Design the piece that ties both ends of an open toothed belt to a moving carriage. The belt is HTD 3M, 15 mm wide, and pulls the carriage with up to 130 N, reversing all day, over a standing tension of 40 N in each strand. Datum is the carriage's mounting face, midway between its two M4 screws, which are 12 mm apart along the travel. The belt's middle runs 13 mm from that face, with its toothed side 5.7 mm to one side of the screw line; the returning strand runs 12.7 mm to the other side. A flat plate presses on the belt's back, with M3 screws 12 mm either way along the travel, 3.6 and 22.4 mm from the face. A fixed wall lies 30 mm from the face; at one end of the travel the clamp passes over the motor's plate, which stands 3 mm out of that wall. The belt wheels leave 20 mm each way along the travel. Yearly need: 600.

Twelve grooves at 3 mm pitch take six teeth of each belt end. With the standing 40 N, the tight end pulls with up to 170 N. That is about 28 N a tooth, so the belt is held by shape and not by friction alone. The grooves are 2 mm wide and 1.2 mm deep, milled across a raised land as wide as the belt. They fill 36 mm, which sets the length at 37 mm, inside the 40 mm that the wheels leave.

The block is milled from 6061. It is 26 mm high, which leaves 4 mm to the fixed wall and 1 mm to the motor's plate. It is 10.7 mm thick over the land, which leaves at least 2.4 mm of metal beside the M4 threads and keeps it well clear of the returning strand.

The M3 threads for the pressure plate go right through. They lie just outside the belt's edges, 0.4 mm clear, so the belt needs no holes. The M4 threads are blind, 8 mm deep, from the carriage side.

The part in build123d (millimetres):

```python
"""Belt clamp. x runs along the travel, y = 0 is midway between the belt's two strands, and z runs from the fixed wall to the carriage's mounting face at z = 30. The brief's datum is at (0, 3.5, 30)."""

from build123d import *

DOWN = (0, 0, -1)
RIGHT = (1, 0, 0)
FRONT = (0, -1, 0)
BACK = (0, 1, 0)
SIDES = (-1, 1)
CUT = Mode.SUBTRACT
G18, G14 = 9.73, 13.16  # ISO 228 pipe threads G1/8 and G1/4; this part has none
PITCH = {3: 0.5, 4: 0.7, 5: 0.8, 6: 1, 8: 1.25, 10: 1.5, 20: 1.5, 24: 2, G18: 0.907, G14: 1.337}
CARRIAGE_GAP = 30
BELT_PITCH = 3
PULLEY_R = 9.17
BELT_LOW = 9.5
BELT_WIDE = 15
CLAMP_HALF, CLAMP_LOW, CLAMP_HOLES, CLAMP_SCREW_Z = 18.5, 4, [(s * 6, 3.5) for s in SIDES], (7.6, 26.4)
CLAMP_SCREWS = [(s * 12, z) for s in SIDES for z in CLAMP_SCREW_Z]


def at(point, way):
    """A place whose z axis points that way."""
    way = Vector(way).normalized()
    return Plane(origin=point, z_dir=way, x_dir=BACK if abs(way.X) > 0.99 else Vector(RIGHT) - way * way.X).location


def block(x0, x1, y0, y1, z0, z1, mode=Mode.ADD):
    with Locations(((x0 + x1) / 2, (y0 + y1) / 2, (z0 + z1) / 2)):
        Box(abs(x1 - x0), abs(y1 - y0), abs(z1 - z0), mode=mode)


def rods(points, way, d, long, mode=Mode.ADD):
    with Locations(*[at(p, way) for p in points]):
        Cylinder(d / 2, long, align=(Align.CENTER, Align.CENTER, Align.MIN), mode=mode)


def drilled(points, way, d, deep):
    rods(points, way, d, deep, CUT)


def tapped(points, way, d, deep):
    """A blind thread, with the core hole three pitches deeper. A thread right through is drilled() at its major diameter."""
    drilled(points, way, d, deep)
    drilled(points, way, round(d - PITCH[d], 1), deep + 3 * PITCH[d])


def on_y(y, spots):
    return [(x, y, z) for x, z in spots]


def on_z(z, spots):
    return [(x, y, z) for x, y in spots]


CLAMP_GROOVES, CLAMP_GROOVE = [s * (k + 0.5) * BELT_PITCH for s in SIDES for k in range(6)], (2, 1.2)

with BuildPart() as part:
    block(-CLAMP_HALF, CLAMP_HALF, -1.5, PULLEY_R - CLAMP_GROOVE[1], CLAMP_LOW, CARRIAGE_GAP)
    block(-CLAMP_HALF, CLAMP_HALF, 0, PULLEY_R, BELT_LOW, BELT_LOW + BELT_WIDE)
    for x in CLAMP_GROOVES:  # HTD 3M: they take six teeth of each end of the belt
        block(x - CLAMP_GROOVE[0] / 2, x + CLAMP_GROOVE[0] / 2, PULLEY_R - CLAMP_GROOVE[1], PULLEY_R, 0, CARRIAGE_GAP, CUT)
    tapped(on_z(CARRIAGE_GAP, CLAMP_HOLES), DOWN, 4, 8)
    drilled(on_y(PULLEY_R, CLAMP_SCREWS), FRONT, 3, 12)

result = part.part
```
